Inside a crawler's round camera head, one part has to hold a small gearmotor, a slip ring and a sensor in line with a gear. Datum: the pan axis and the gearmotor's mounting face, forward positive; angles seen in one view.

- Gearmotor behind, axis 22.2 mm out at 90 degrees: pilot 5.97 mm, two M2 threads, 4 mm deep, 6.5 mm to each side, square to the radius.
- Its pinion's hub, 9 mm across, starts 4.5 mm forward; the teeth are 12 mm across.
- The gear runs in a housing in front. A bush in that housing, 22.2 mm out at 90 degrees and 14 mm forward, bears the end of the gearmotor's 3 mm shaft.
- Slip ring: body 12.5 mm, passing forward on the axis; flange behind with three 2.2 mm holes on an 18.5 mm circle at 30, 150 and 270 degrees.
- M3 spacers on both sides, at 26 mm radius and the same three angles.
- Sensor 4 x 3 x 1.6 mm, facing a magnet 6 mm forward, 9.5 mm out at 180 degrees.
- Tooth force up to 83 N.
- The head's bore is 76 mm; a 1.2 mm lead passes the edge.
- 200 a year, dry.

One flat plate can hold all three. It doesn't set the 22.2 mm gear centres, for its holes leave it 0.2 mm of play each way on the spacers' M3 studs. The bush in front sets them, so the shaft's end goes into it before the spacers are tightened. I mill it from 6061 plate in two set-ups: a disc 66 mm across and 4 mm thick, which leaves 5 mm round the edge for the lead.

The pinion's hub runs 0.5 mm in front of the plate, and proud screw heads would clear it by only 0.1 mm. So the M2 heads are sunk 2.2 mm, which hides them, and 1.8 mm of metal stays under them. A 6 mm hole takes the motor's pilot.

The slip ring's body passes through a 12.6 mm bore, and its three screws go into M2 threads in the plate. A round seat, 5.2 mm wide and 0.5 mm deep, places the sensor and leaves 0.9 mm to the magnet. Three 3.4 mm holes let the spacers' studs clamp the plate from both sides.

The model, in CadQuery:

```python
"""Pan motor plate. Carries the pan gearmotor, the slip ring and the index sensor.
z runs forward on the pan axis and is 79, not 0, in the gearmotor's mounting face; +x is 0 degrees"""

import cadquery as cq

PAN_PLATE = 79
PAN_MODULE = 0.6
PAN_TEETH = (18, 56)
PAN_OFFSET = PAN_MODULE * sum(PAN_TEETH) / 2
PAN_PILLARS = 26
INDEX_SEAT = 5.2
CLEARANCE = {2: 2.2, 2.5: 2.7, 3: 3.4, 4: 4.5, 5: 5.5, 6: 6.6}
COUNTERBORE = {2: 4.2, 2.5: 5, 3: 6, 4: 7.5}
SIDES = (1, -1)  # right, left

PAN_INDEX = (-9.5, 0)
PAN_MOTOR = (0, PAN_OFFSET)
PAN_MOTOR_SCREWS = [(s * 6.5, PAN_OFFSET) for s in SIDES]

plate = (
    cq.Workplane("XY", origin=(0, 0, PAN_PLATE + 4))
    .circle(66 / 2)
    .extrude(-4)
    .pushPoints([(0, 0)])
    .hole(12.6)
    .pushPoints([PAN_MOTOR])
    .hole(6)
    .pushPoints(PAN_MOTOR_SCREWS)
    .cboreHole(CLEARANCE[2], COUNTERBORE[2], 2.2)
    .polarArray(18.5 / 2, 30, 360, 3)
    .hole(2)  # M2
    .pushPoints([PAN_INDEX])
    .circle(INDEX_SEAT / 2)
    .cutBlind(-0.5)
    .polarArray(PAN_PILLARS, 30, 360, 3)
    .hole(CLEARANCE[3])
)

result = plate
```
